We need a hollow stand that lifts a servo motor's power receptacle off the frame and gives its leads room. Origin: the receptacle's axis on the frame's milled flat, x across, y to the rear, z up.

The flat is free for 23 mm either side, 45 mm forward and 22 mm back. It has M3 threads at x ±13, y ±5.5. Leads rise through a grommet at y 3.5, whose flange, 19 mm across and 1.5 mm thick, must be held down. An earth lug at x -2.5, y -11.2 takes an 8 mm circle, reaches back to y -3.8 and stands 9 mm high.

The receptacle's 38 mm square flange has its underside at z 31.3, with four M3 screws on a 29.4 mm square and solder cups 14 mm deep. Leads need 30 mm of spare length folded inside. Gaskets above and below are 1.5 mm thick, squeezed to 1.15. IP65; 10,000 yearly.

Two gaskets of 1.15 mm leave 29 mm for the body. It is die-cast in A380 and open at the top, so that the hollow draws straight up; its 26 mm of depth takes the cups and the folded leads.

The four frame screws sit inside, on a 3 mm floor, where the receptacle covers them. Under them two feet, 6.4 by 18 mm and 1.15 mm high, stand on the frame. They carry the screws' force and set the lower gasket's squeeze. Four collars do the same under the receptacle.

One opening in the floor, about 15 by 26.5 mm, clears the earth lug and passes the leads, while its edges hold the grommet's flange. The foot is 42 by 51 mm and the front slopes back by 10 mm. Pockets from below thin the solid nose and corners, which would otherwise cool slowly and turn porous.

The model, in build123d:

```python
"""Pedestal. z = 0 is the underside of the body, 1.15 above the frame's milled flat; the feet reach down to the flat."""

from functools import cache
from math import radians, tan
from build123d import *

SIDE = 100
HALF = SIDE / 2
DRAFT, CORE_DRAFT, CAST_FILLET = 1.5, 3, 0.7
PITCH = {2: 0.4, 3: 0.5, 4: 0.7}
CLEARANCE = {2: 2.4, 3: 3.4, 4: 4.5}
GASKET = 1.15
LAND_DEPTH = 0.3
POWER_TOP = 103
SHELL_HOLES = 29.4
SHELL_H = 22
SHELL_TAP_DEPTH = 8
SHELL_STOP_D = 5.2
PEDESTAL_H = POWER_TOP - SHELL_H - HALF + LAND_DEPTH - 2 * GASKET
PEDESTAL_W, PEDESTAL_FRONT, PEDESTAL_REAR, PEDESTAL_R = 42, 30, 21, 2.5
PEDESTAL_KNEE, PEDESTAL_TOP_FRONT = 5.5, 20
CREASE_FOOT, CREASE_TOP_Y, CREASE_DEPTH = (2, 12), 5.5, 0.4
ROOM_W, ROOM_BOSS_R, PEDESTAL_FLOOR = 34.5, 4, 3
FLOOR_HOLE_W, FLOOR_HOLE_L, FLOOR_HOLE_Y, FLOOR_HOLE_R = 15, 26.5, -2.75, 3.5
FOOT_SCREW_X = 13
FOOT_SCREW_Y = 5.5
FOOT_W = 6.4
FOOT_L = 18
NOSE_POCKET_W, NOSE_POCKET_L, NOSE_POCKET_Y, NOSE_POCKET_H = 23, 6.5, -23, 11
CORNER_CORE_AT, CORNER_CORE_D, CORNER_CORE_L, CORNER_CORE_H = 16, 4.6, 4, 19.5


def corners(x, y):
    return [(x, y), (-x, y), (-x, -y), (x, -y)]


def lean(height, angle=DRAFT):
    return height * tan(radians(angle))


SHELL_POINTS = corners(SHELL_HOLES / 2, SHELL_HOLES / 2)
FOOT_POINTS = corners(FOOT_SCREW_X, FOOT_SCREW_Y)
ON_BASE = (Align.CENTER, Align.CENTER, Align.MIN)
ON_TOP = (Align.CENTER, Align.CENTER, Align.MAX)


def section(*points, blend=(), radius=0):
    """Half of a round piece, as (radius, z); the corners listed under blend are rounded."""
    with BuildSketch(Plane.XZ) as half:
        Polygon(*points, align=None)
        if blend:
            fillet([half.vertices().sort_by_distance((*points[k], 0))[0] for k in blend], radius)
    return half.sketch


def drilled(d, depth):
    """A blind hole with the drill's point, downward from z = 0."""
    with BuildPart() as hole:
        revolve(section((0, 0), (d / 2, 0), (d / 2, -depth), (0, -depth - lean(d / 2, 20))), Axis.Z)
    return hole.part


def tapped(d, depth):
    """A blind metric thread, drilled two pitches deeper."""
    with BuildPart() as hole:
        Cylinder(d / 2, depth, align=ON_TOP)
        add(drilled(d - PITCH[d], depth + 2 * PITCH[d]))
    return hole.part


def shell_room(width):
    """The hollow under a receptacle, with a boss for each of its screws."""
    with BuildSketch() as room:
        Rectangle(width, width)
        with Locations(*corners(SHELL_HOLES / 2 + ROOM_BOSS_R, SHELL_HOLES / 2 + ROOM_BOSS_R)):
            RectangleRounded(4 * ROOM_BOSS_R, 4 * ROOM_BOSS_R, ROOM_BOSS_R, mode=Mode.SUBTRACT)
        fillet([v for v in room.vertices() if max(abs(v.X), abs(v.Y)) > width / 2 - 0.01], 1.2)
    return room.sketch


def shell_stops():
    """Four bare collars on which a receptacle is screwed down solid: they earth its shell and set the gasket's squeeze."""
    with BuildPart() as collars:
        with Locations(*SHELL_POINTS):
            Cylinder(SHELL_STOP_D / 2, GASKET, align=ON_BASE)
    return collars.part


def pedestal_outline(z, front):
    inset = lean(z)
    with BuildSketch(Plane.XY.offset(z)) as outline:
        with Locations((0, (PEDESTAL_REAR - inset - front) / 2)):
            RectangleRounded(PEDESTAL_W - 2 * inset, PEDESTAL_REAR - inset + front, PEDESTAL_R)
    return outline.sketch


@cache
def pedestal_room():
    with BuildPart() as room:
        extrude(Plane.XY.offset(PEDESTAL_H) * shell_room(ROOM_W), PEDESTAL_FLOOR - PEDESTAL_H, taper=DRAFT)
        fillet(room.edges().group_by(Axis.Z)[0], 0.6)
        with BuildSketch(Plane.XY.offset(PEDESTAL_FLOOR)):
            with Locations((0, FLOOR_HOLE_Y)):
                RectangleRounded(FLOOR_HOLE_W, FLOOR_HOLE_L, FLOOR_HOLE_R)
        extrude(amount=-PEDESTAL_FLOOR, taper=CORE_DRAFT)
    return room.part


@cache
def pedestal_coring():
    with BuildPart() as pockets:
        with BuildSketch():
            with Locations((0, NOSE_POCKET_Y)):
                RectangleRounded(NOSE_POCKET_W, NOSE_POCKET_L, 2)
        extrude(amount=NOSE_POCKET_H, taper=2 * CORE_DRAFT)
        fillet(pockets.faces().sort_by(Axis.Z)[-1].edges(), CAST_FILLET)
        with BuildSketch():
            for x in (-CORNER_CORE_AT, CORNER_CORE_AT):
                with Locations((x, CORNER_CORE_AT)):
                    Circle(CORNER_CORE_D / 2)
                with Locations((x, -CORNER_CORE_AT - CORNER_CORE_L / 2)):
                    SlotCenterToCenter(CORNER_CORE_L, CORNER_CORE_D, rotation=90)
        extrude(amount=CORNER_CORE_H, taper=2)
    return pockets.part


@cache
def make_pedestal():
    with BuildPart() as pedestal:
        loft([pedestal_outline(0, PEDESTAL_FRONT), pedestal_outline(PEDESTAL_KNEE, PEDESTAL_FRONT - lean(PEDESTAL_KNEE)),
              pedestal_outline(PEDESTAL_H, PEDESTAL_TOP_FRONT)], ruled=True)
        # ahead of a fine crease the sides lean in a little more
        crease_y, crease_z = CREASE_FOOT
        with BuildPart(mode=Mode.SUBTRACT):
            with BuildSketch(Plane.XZ):
                foot, top = PEDESTAL_W / 2 - lean(crease_z), PEDESTAL_W / 2 - lean(PEDESTAL_H) - CREASE_DEPTH
                Polygon((foot, crease_z), (PEDESTAL_W, crease_z), (PEDESTAL_W, PEDESTAL_H), (top, PEDESTAL_H), align=None)
                mirror(about=Plane.YZ)
            extrude(amount=PEDESTAL_FRONT, both=True)
            with BuildSketch(Plane.YZ):
                Polygon((-PEDESTAL_FRONT, crease_z), (crease_y, crease_z), (CREASE_TOP_Y, PEDESTAL_H), (-PEDESTAL_FRONT, PEDESTAL_H), align=None)
            extrude(amount=PEDESTAL_W, both=True, mode=Mode.INTERSECT)
        # hollow, floor and the pockets that thin nose and corners
        add(pedestal_room(), mode=Mode.SUBTRACT)
        add(pedestal_coring(), mode=Mode.SUBTRACT)
        # two feet take the screws' force to the frame and set the gasket's squeeze
        with GridLocations(2 * FOOT_SCREW_X, 0, 2, 1):
            Box(FOOT_W, FOOT_L, GASKET, align=ON_TOP)
        with Locations(*[(*p, PEDESTAL_FLOOR) for p in FOOT_POINTS]):
            Cylinder(CLEARANCE[3] / 2, PEDESTAL_FLOOR + GASKET, align=ON_TOP, mode=Mode.SUBTRACT)
        with Locations((0, 0, PEDESTAL_H)):
            add(shell_stops())
        with Locations(*[(*p, PEDESTAL_H + GASKET) for p in SHELL_POINTS]):
            add(tapped(3, SHELL_TAP_DEPTH), mode=Mode.SUBTRACT)
    return pedestal.part


result = make_pedestal()
```
